This level floor inside a delivery robot's base carries its electronics, under 2 kg, and is clamped between 20 mm posts with M8 studs at (±70, −108) and (±96, 105), in mm from the point midway between the drive wheels, y rearward. M4 screws hold a housing at (±92, −148) and (±92, 172), a scanner seat at (±47, −180) and (±47, −156), a camera bracket at (±64, −200), a computer on top at (±72, −74) and (±72, −10), and a motor driver below at (±70, 38) and (±70, 98); M3 spacers for a circuit board stand at (±75, 23) and (±75, 109), and rubber stops at (±128, −42) push up with 450 N each. Cables pass at (±92, 45) and (0, 124), tyres begin at x = ±147, suspension plates at x = ±112 behind y = 48 (with screw heads that reach in to x = ±109 at y = 60, above this floor), and a rear panel's rim at y = 242; 1,500 are needed a year.

Nearly everything here is a screw position, so I want one flat plate that holds threads itself. Steel 4 mm thick gives an M4 screw more than five turns, without loose nuts. It is laser-cut, then drilled and tapped in a jig.

The main body is 216 mm wide and passes between the suspension plates with at least 4 mm to spare on each side. On its way down it clears their screw heads by 1 mm. Only at the rubber stops does it reach out, in two ears to x = ±140. A stop's 450 N lies 66 mm behind one post and 147 mm ahead of the next: 450 × 66 × 147 / 213 = 20.5 N m. Over half of the main width that is 71 MPa. The stop also stands 50 mm outside the line between those posts, and so bends the plate crosswise with 450 × 50 = 22.5 N m. Over a strip 100 mm long, twice that overhang, this makes 84 MPa of the opposite sign. The two count together as about 155 MPa, two thirds of mild steel's yield stress of 235 MPa.

The post holes are 9 mm, and the weight above passes straight through the clamped faces. Cables get slots of 16 x 60 mm at the sides and 130 x 18 mm behind. The tail narrows and ends 0.4 mm short of the rear panel's rim, to back its top edge. A 100 x 64 mm window lies ahead of it.

The part in build123d (millimetres):

```python
"""Support plate."""

import math
from build123d import *

GAP = 0.4  # between the tail and the rear panel's rim
CLEAR = {2.9: 3.4, 3: 3.4, 3.5: 4.2, 4: 4.5, 5: 5.5, 6: 6.6, 8: 9}
STANDOFF_D = 4.2
FASCIA_Y = -168
COVER_WELLS = [(s * 92, y) for s in (1, -1) for y in (-148, 172)]
DOCK_Y = 249
SUPPORT_T = 4
SUPPORT_HALF = 108
SIDE_WAY, REAR_WAY = (92, 45), 124  # slots for cables
CABLE_SLOTS = {"side": (16, 60, 6), "rear": (130, 18, 6), "lidar": (16, 16, 6), "head": (58, 30, 5)}
POSTS = [(s * x, y) for s in (1, -1) for x, y in ((70, -108), (96, 105))]
SEAT_SCREWS = [(s * 47, k * 12) for s in (1, -1) for k in (1, -1)]
CAMERA_FOOT_SCREWS = [(s * 64, -200) for s in (1, -1)]
DRIVER_Y = 68
DRIVER_SCREWS = [(s * 70, k * 30) for s in (1, -1) for k in (1, -1)]
COMPUTER_Y = -42
COMPUTER_SCREWS = [(s * 72, k * 32) for s in (1, -1) for k in (1, -1)]
POWER_BOARD, POWER_Y = (160, 96), 66
CONTROL_BOARD = (104, 66)
BRAKE_BOARD = (136, 66)
POWER_SCREWS, CONTROL_SCREWS, BRAKE_SCREWS = ([(s * (w / 2 - 5), k * (h / 2 - 5)) for s in (1, -1) for k in (1, -1)] for w, h in (POWER_BOARD, CONTROL_BOARD, BRAKE_BOARD))
DOCK_RIM = 7
ARM_X = 128
BUFFER_Y = -42


def sin(a):
    return math.sin(math.radians(a))


def tan(a):
    return math.tan(math.radians(a))


def path(points, plane=Plane.XY, close=True):
    """Lines through points (u, v); a third number rounds that corner."""
    corners, nodes, edges = [Vector(p[0], p[1]) for p in points], [], []
    for k, p in enumerate(corners):
        r = points[k][2] if len(points[k]) > 2 else 0
        if r:
            u, v = (corners[k - 1] - p).normalized(), (corners[(k + 1) % len(corners)] - p).normalized()
            half = u.get_angle(v) / 2
            nodes.append((p + u * (r / tan(half)), p + (u + v).normalized() * (r / sin(half) - r), p + v * (r / tan(half))))
        else:
            nodes.append((p,))
    for k, node in enumerate(nodes):
        if len(node) == 3:
            edges.append(Edge.make_three_point_arc(*map(plane.from_local_coords, node)))
        after = nodes[(k + 1) % len(nodes)][0]
        if (close or k < len(nodes) - 1) and (after - node[-1]).length > 1e-6:
            edges.append(Edge.make_line(plane.from_local_coords(node[-1]), plane.from_local_coords(after)))
    return Wire(edges)


def both(half):
    return half + [(-p[0], *p[1:]) for p in reversed(half)]


def shifted(points, x=0.0, y=0.0):
    return [(u + x, v + y) for u, v in points]


BUFFERS = [(s * ARM_X, BUFFER_Y) for s in (1, -1)]
POWER_STANDOFFS = shifted(POWER_SCREWS, y=POWER_Y)

x, tip = SUPPORT_HALF, ARM_X + 12
ear = [(x, BUFFER_Y - 80, 20), (tip, BUFFER_Y - 14, 10), (tip, BUFFER_Y + 14, 10), (x, BUFFER_Y + 70, 20)]  # the wheel's bump stop
tail = [(x, 184, 8), (50, DOCK_Y - DOCK_RIM - GAP, 8)]  # backs the rear panel's top edge
with BuildPart() as plate:
    with BuildSketch():
        add(Face(path(both([(x, -214, 8), *ear, *tail]))))
        with Locations(*[(s * SIDE_WAY[0], SIDE_WAY[1]) for s in (1, -1)]):
            RectangleRounded(*CABLE_SLOTS["side"], mode=Mode.SUBTRACT)
        with Locations((0, REAR_WAY)):
            RectangleRounded(*CABLE_SLOTS["rear"], mode=Mode.SUBTRACT)
        with Locations((0, 186)):
            RectangleRounded(100, 64, 14, mode=Mode.SUBTRACT)
        holes = {CLEAR[8]: POSTS, STANDOFF_D: POWER_STANDOFFS,
                 4: COVER_WELLS + BUFFERS + CAMERA_FOOT_SCREWS + shifted(SEAT_SCREWS, y=FASCIA_Y) + shifted(COMPUTER_SCREWS, y=COMPUTER_Y) + shifted(DRIVER_SCREWS, y=DRIVER_Y)}
        for d, points in holes.items():
            with Locations(*points):
                Circle(d / 2, mode=Mode.SUBTRACT)
    extrude(amount=SUPPORT_T)

result = plate.part
```
